A hinged probe wing consists of two parallel plates, 54 mm apart. Their top edge is straight. They are 56 mm high at their outer end and grow deeper toward the hinge, to about 100 mm at the holes for the tie. A 20 mm rod passes through both plates 420 mm from the hinge. An air cylinder pushes and pulls on that rod far to one side, 220 mm from the middle of the wing, with up to 750 N. That tries to push one plate up and the other down.

Design the piece that ties the plates together beside the rod. Each plate has two 9 mm holes for it, one above the other, 30 mm apart, 385 mm from the hinge. The middle between them lies 28 mm below the plates' top edge. The rod must stay free. Spray reaches the wing, and its weight is lifted each cycle. There are four wings to a machine, so we need twelve a year.

The cylinder twists the wing with 750 N x 220 mm = 165 N m. A round spacer would let the plates shear past each other, so the tie is a solid block with broad end faces.

It is 54 mm long to fill the gap, 50 mm high to reach within 3 mm of the plates' top edge, and 30 mm along the wing. That leaves 10 mm to the rod. Each end has two M8 threads, 30 mm apart. If each joint takes half the twist, 82 N m over 30 mm pulls a screw with 2.8 kN, well within an M8.

The threads are 18 mm deep, and the holes from both ends leave about 10 mm of solid metal between them. Aluminium 6061-T6 keeps the wing light. The block is milled, so its ends are parallel and set the plates true, and then anodised.

The part in build123d (millimetres):

```python
"""Wing block. Ties the wing's two plates beside the rod that twists them.

The origin is the block's middle, 385 from the hinge; x runs from plate to plate, y along the wing and z up.
"""

from build123d import *

PITCH = {4: 0.7, 5: 0.8, 6: 1, 8: 1.25, 10: 1.5, 12: 1.75, 16: 2, 24: 3}
BAR = (140, 54, 20)
WING_BLOCK = (BAR[1], 30, 50)
WING_BLOCK_SCREWS = [(0, -15), (0, 15)]
X, Y, Z = Vector(1, 0, 0), Vector(0, 1, 0), Vector(0, 0, 1)
BOTH, CUT = (-1, 1), Mode.SUBTRACT
UNDER = (Align.CENTER, Align.CENTER, Align.MAX)


def side(x=0, y=0, z=0, up=Z, along=None):
    """A work plane. Its first axis is x, or y where it looks along x."""
    return Plane((x, y, z), x_dir=along or (Y if abs(up.X) > 0.99 else X), z_dir=up)


def drilled(plane, points, d, depth):
    with Locations(plane), Locations(*points):
        Cylinder(d / 2, depth, align=UNDER, mode=CUT)


def tapped(plane, points, m, depth):
    """Blind threads; the core hole goes three pitches deeper."""
    drilled(plane, points, m, depth)
    drilled(plane, points, m - PITCH[m], depth + 3 * PITCH[m])


with BuildPart() as tie:
    Box(*WING_BLOCK)
    for k in BOTH:
        tapped(side(x=k * WING_BLOCK[0] / 2, up=X * k), WING_BLOCK_SCREWS, 8, 18)

result = tie.part
```
